The body of a tracked inspection vehicle is a roof with an end plate hanging at the front and at the rear. A member is needed to tie the plates' lower ends together.

Requirements:
- The plates' inner faces are 126 mm apart and parallel. Each plate is 12 mm thick.
- Each has a 6.6 mm hole on the vehicle's centre line, 9 mm above its lower edge. The two holes are in line.
- Nothing may hang below the plates' lower edges, since the vehicle passes over debris.
- The folding legs leave 20 mm free on each side of the centre line.
- The member takes up to 800 N along its length, as push or pull, when the camera arm or the hauling rope loads one plate.
- It is washed by sewage.
- 40 a year.

A plain bar does this job. I take 20 mm square 6061-T6, mill the ends to 126 mm so that both plates seat squarely, and anodise it.

Each end has an M6 thread for a screw that enters by up to 11 mm. The threads lie 9 mm above the underside, 1 mm below the bar's middle, which brings the underside level with the plates' lower edges. That leaves 6 mm of metal below the thread.

Stress doesn't set the section: 800 N over 400 − 28 mm² is about 2 MPa. The square bar gives the plates a broad face to bear on and leaves 10 mm to the legs on each side. One screw at each end is enough, because the load runs along the bar and the roof already fixes the plates' positions.

CAD program (build123d, mm):

```python
"""Keel. y runs back from the front plate's inner face; z is the height above the floor, where the plates' lower edges lie at BODY_BOTTOM."""

from functools import cache
from build123d import *

BODY_Y = (-6, 120)
BODY_BOTTOM = 46
KEEL_SCREW_Z = 55
PITCH = {2: 0.4, 2.5: 0.45, 3: 0.5, 4: 0.7, 5: 0.8, 6: 1, 8: 1.25}  # ISO 261 coarse
Y = Vector(0, 1, 0)


def seat(point, way, x_dir=None):
    """The place at point whose z axis is way."""
    return Location(Plane(origin=point, x_dir=x_dir, z_dir=way))


def head_on(y):
    """A sketch plane in (x, z)."""
    return Plane.XZ.offset(-y)


def section(*corners):
    """The half section of a turned piece, through (r, z) or (r, z, chamfer)."""
    points = []
    for before, corner, after in zip(corners[-1:] + corners, corners, corners[1:] + corners[:1]):
        at = Vector(corner[0], 0, corner[1])
        points += [at + (Vector(n[0], 0, n[1]) - at).normalized() * corner[2] for n in (before, after)] if len(corner) > 2 else [at]
    return Face(Wire.make_polygon(points))


def sink(points, way, *steps):
    """Cuts a round hole at each point, along way, through steps (diameter, depth)."""
    tool = Solid.revolve(section((0, steps[0][1]), *[(d / 2, z) for d, z in steps], *[(0, steps[-1][1])][:steps[-1][0] > 0]), 360, Axis.Z)
    add([seat(p, way) * tool for p in points], mode=Mode.SUBTRACT)


def tapped(points, way, d, reach, pitch=None):
    """A blind thread for a screw that goes in by reach."""
    pitch = pitch or PITCH[d]
    thread, core = reach + 1.6 * pitch, round(d - pitch + 0.001, 2 if d <= 3 else 1)
    sink(points, way, (d, 0), (d, thread), (core, thread), (core, thread + 1.8 * pitch), (0, thread + 1.8 * pitch + 0.3 * core))


BODY_L = BODY_Y[1] - BODY_Y[0]


@cache
def make_keel():
    with BuildPart() as keel:
        with BuildSketch(head_on(0)):
            with Locations((0, BODY_BOTTOM + 10)):
                Rectangle(20, 20)
        extrude(amount=BODY_L, dir=Y)
        tapped([(0, 0, KEEL_SCREW_Z)], Y, 6, 11)
        tapped([(0, BODY_L, KEEL_SCREW_Z)], -Y, 6, 11)
    return keel.part


result = make_keel()
```
